This wall closes the back of both buffer wells in a gel electrophoresis tank and carries its two electrical terminals. From the middle of its lower edge, sideways and up, it meets end walls flush with its ends at ±184 mm, risers and a platform round a dry hollow 146 mm wide, 29 mm high and open to the rear, 8.9 mm stud spigots, 4 mm long, entering the inner face at (±148, 35.5) and (±131.5, 22), and M4 posts passing through at (±159.5, 58.5), each with a 30 mm shroud seated 6.5 mm behind the inner face and a 15 mm blob of potting inside. A lid 74.5 mm up sags by 1.5 mm under a hand and must still let gas out, each terminal is pulled with up to 15 N, buffer at 4 to 50 °C and dilute bleach can reach the posts, and 400 are needed a year.

I use 9.5 mm cast acrylic, routed from both faces: it resists dilute bleach and cements to its neighbours. A 3 mm recess outside locates the shroud, and a 1 mm cup inside keys the potting. Between them 5.5 mm is left for the M4 thread, nearly eight turns, which is taped against leaks. A pull of 15 N shears it at only 15 / (π x 4 x 5.5 / 2) = 0.4 MPa. In 6.35 mm sheet the same recess and cup would leave only 2.35 mm, little over three turns: enough for the pull, at 1 MPa, but a short length for the tape to seal.

The wall is 70 mm high, so the gas gap is 4.5 mm, and 3 mm with the lid pressed down. The shroud reaches 73.5 mm, so its recess runs out through the top edge.

An arch matches the hollow, which can then be rinsed and shows a leaking joint. Its corners have a 3.5 mm radius for the cutter. The stud seats are blind, 4.5 mm deep, so they open no path for buffer.

The part in CadQuery (millimetres):

```python
"""Rear wall. Each post has a seat for its shroud outside, and a cup for its cover inside."""

import cadquery as cq

SHEET = 9.5
CEMENT = 0.1                              # play of a cemented round seat
LENGTH = 368
WALL_H = 70
ARCH_W, ARCH_H, ARCH_R = 146, 29, 3.5
STUDS = [(side * x, z) for side in (-1, 1) for x, z in ((148, 35.5), (131.5, 22))]
SPIGOT_D = 9
STUD_SEAT = 4.5
POLE_X, POLE_Z = 159.5, 58.5
POST_D = 4
COVER_D = 15
CUP = 1                                   # recess that holds and keys the cover
SHROUD_D = 30
SHROUD_SEAT = 3                           # recess in the rear wall for shroud and plug


def long_wall(hole_x, hole_z, hole_d):
    """Arched wall with two through holes; the stud seats are in its inner face."""
    arch = (
        cq.Workplane("XY")
        .box(ARCH_W, 2 * ARCH_H, SHEET, centered=(True, True, False))
        .edges("|Z")
        .fillet(ARCH_R)
    )
    return (
        cq.Workplane("XY")
        .box(LENGTH, WALL_H, SHEET, centered=(True, False, False))
        .cut(arch)
        .faces(">Z")
        .workplane(origin=(0, 0, SHEET))
        .pushPoints([(-hole_x, hole_z), (hole_x, hole_z)])
        .hole(hole_d)
        .faces(">Z")
        .workplane(origin=(0, 0, SHEET))
        .pushPoints(STUDS)
        .hole(SPIGOT_D, STUD_SEAT)
    )


poles = [(-POLE_X, POLE_Z), (POLE_X, POLE_Z)]

shroud_seats = (
    cq.Workplane("XY")
    .pushPoints(poles)
    .circle((SHROUD_D + CEMENT) / 2)
    .extrude(SHROUD_SEAT)
)

result = (
    long_wall(POLE_X, POLE_Z, POST_D)
    .cut(shroud_seats)
    .faces(">Z")
    .workplane(origin=(0, 0, SHEET))
    .pushPoints(poles)
    .hole(COVER_D, CUP)
)
```
